Each eye of a plush toy is held by a post pushed through the fur, and something behind the cloth must lock on that post for good. Measured back from the eye's seat, fur and a 25 mm felt patch take up 4 mm and may be squeezed by 0.3 mm.

The post is 7 mm thick down to 4.5 mm, then 6 mm. At 10.5 mm and again at 11.7 mm it has a barb of 7 mm diameter whose square face looks toward the eye; it ends at 13.5 mm. A 3 mm stud, 7.8 mm from the post's axis, ends at 3.5 mm and must not be pushed back. The lock goes on by hand from behind, and must then bear 90 N for ten seconds without the cloth slipping through. Two eyes a toy make 40,000 a year.

Nylon PA6 bends over a barb without cracking, and still holds afterwards. The part is a stiff disc with four fingers behind it.

The disc is 22 mm across and 2.4 mm thick, and stays whole. It presses the cloth over about 310 mm², so 90 N makes only 0.3 MPa there. Its face sits 3.7 mm behind the seat, which squeezes the cloth by 0.3 mm and clears the stud by 0.2 mm.

The fingers are 1.3 mm thick and reach 4.4 mm past the disc, parted by slits about 1.2 mm wide. Their bore is 6.2 mm, so each springs out 0.4 mm to pass a barb, and they come to rest against the face at 10.5 mm. About 6 mm² bears there, or 15 MPa at 90 N. Bending at the fingers' roots is still to be tested. A cone inside leads the post in. The mould opens straight, as the slits run along its draw.

The model, in CadQuery:

```python
"""Eye washer. A stiff disc with four long fingers, which spring over both of the post's barbs and rest against the one nearer the eye.

z = 0 is the disc's face on the cloth, 3.7 mm behind the eye's seat; z looks toward the eye.
"""

import cadquery as cq

FUR = 3  # knit and pile under the eye: the 10 mm hairs lie along the nap and loft to this
EYE_PLAY = 0.2
BARB_ROOT_D = 6
BARB_Z = 10.5
PATCH_T = 1
PATCH_SQUEEZE = 0.3
WASHER_D, WASHER_T, WASHER_DISH_D, WASHER_SLIT, FINGER_T = 22, 2.4, 9.4, 1.2, 1.3
WASHER_Z = PATCH_SQUEEZE - FUR - PATCH_T
WASHER_BORE, WASHER_RISE = BARB_ROOT_D + EYE_PLAY, BARB_Z + WASHER_Z
RIB_DRAFT = 0.8

rise, bore, dish = WASHER_RISE, WASHER_BORE / 2, WASHER_DISH_D / 2
washer = (
    cq.Workplane("XZ")
    .polyline([
        (WASHER_D / 2, 0),
        (dish, 0),
        (bore, FINGER_T - rise),
        (bore, -rise),
        (bore + FINGER_T, -rise),
        (dish + FINGER_T / 2, -WASHER_T),
        (WASHER_D / 2, -WASHER_T),
    ])
    .close()
    .revolve(360, (0, 0), (0, 1))
)
slit = (
    cq.Workplane(cq.Plane(origin=(0, 0, -WASHER_T), xDir=(1, 0, 0), normal=(0, 0, -1)))
    .rect(2 * WASHER_DISH_D, WASHER_SLIT)
    .extrude(rise, taper=-RIB_DRAFT)
)
washer = washer.cut(slit).cut(slit.rotate((0, 0, 0), (0, 0, 1), 90))

result = washer
```
